One bolt holds the plastic reservoir on a clutch cylinder and is also the only way for the brake fluid to get down into it. It stands inside the tank and clamps a steel bush, 5.96 mm high with a 10.2 mm hole and a 12.5 mm neck, onto an iron seat that is tapped M10 x 1 for 14 mm and drilled to 16 mm, with a 4 mm feed hole below; fluid under the level of its inlet is lost to use, and the lowest fill mark is 28 mm above the seat. A 150 N push at the tank's rim, 60 mm up, tries to tip the bush, nothing soft is crushed under the head, and 30,000 bolts are used a year.

Fluid has to run straight down, so a 4 mm hole goes right through head and shank, the same size as the feed hole below.

The length under the head is 18 mm: 6 mm of bush and 12 mm of thread in the iron, clear of the tapped hole's end. The head is 7 mm high and 17 mm across flats, so its open top stands 13 mm above the seat, well below the lowest fill mark. The little fluid beside the head cannot drain.

With no washer to crush, 15 N·m is enough. It gives about 15/(0.2 x 0.010) = 7.5 kN. The push on the rim makes 9 N·m, which tips the bush about its neck's edge, 6.25 mm out, and asks for 1.4 kN, so the joint stays shut. The hollow thread has about 48 mm² at its root, or 157 MPa. I head it in 23MnB4, roll the thread, drill it, harden it to class 8.8 and zinc plate it.

The model, in FreeCAD:

```python
"""Tank bolt."""

from math import cos, radians, sin, sqrt, tan
import FreeCAD as App
import Part
from FreeCAD import Vector

PORT_THREAD = 10
BOLT_AF, BOLT_HEAD, BOLT_FILLET = 17, 7, 0.4
BOLT_SHANK = 9.35
BOLT_ENGAGED = 12
BOLT_THREAD_L = 15
BOLT_PASSAGE = 4
TANK_FLOOR = 3.5
BUSH_T = 2.5
BUSH_PINCH = 0.04
BUSH_L = TANK_FLOOR - BUSH_PINCH + BUSH_T
TANK_BOLT_L = round(BUSH_L + BOLT_ENGAGED)


def hexagon(across_flats, height):
    """A bolt's head on z = 0, its corners chamfered at 30 degrees."""
    flat, corner = across_flats / 2, across_flats / sqrt(3)
    drop = (corner - flat + 0.5) * tan(radians(30))
    profile = Part.makePolygon([
        Vector(0, 0, 0),
        Vector(corner + 0.2, 0, 0),
        Vector(corner + 0.2, 0, height - drop),
        Vector(flat - 0.3, 0, height),
        Vector(0, 0, height),
        Vector(0, 0, 0),
    ])
    envelope = Part.Face(profile).revolve(Vector(0, 0, 0), Vector(0, 0, 1), 360)
    points = [
        Vector(corner * cos(radians(a)), corner * sin(radians(a)), 0)
        for a in range(0, 360, 60)
    ]
    outline = Part.makePolygon(points + points[:1])
    return Part.Face(outline).extrude(Vector(0, 0, height)).common(envelope)


def make_bolt(length):
    end = Vector(0, 0, -length)
    shank = Part.makeCylinder(BOLT_SHANK / 2, length, end)
    thread = Part.makeCylinder(PORT_THREAD / 2, BOLT_THREAD_L, end)
    bolt = hexagon(BOLT_AF, BOLT_HEAD).fuse(shank).removeSplitter()
    # where the shank meets the head
    neck = [
        e for e in bolt.Edges
        if isinstance(e.Curve, Part.Circle) and abs(e.Curve.Center.z) < 1e-6
    ]
    return bolt.makeFillet(BOLT_FILLET, neck).fuse(thread).removeSplitter()


passage = Part.makeCylinder(
    BOLT_PASSAGE / 2, TANK_BOLT_L + BOLT_HEAD + 2, Vector(0, 0, -TANK_BOLT_L - 1)
)
result = make_bolt(TANK_BOLT_L).cut(passage)
Part.show(result)
```
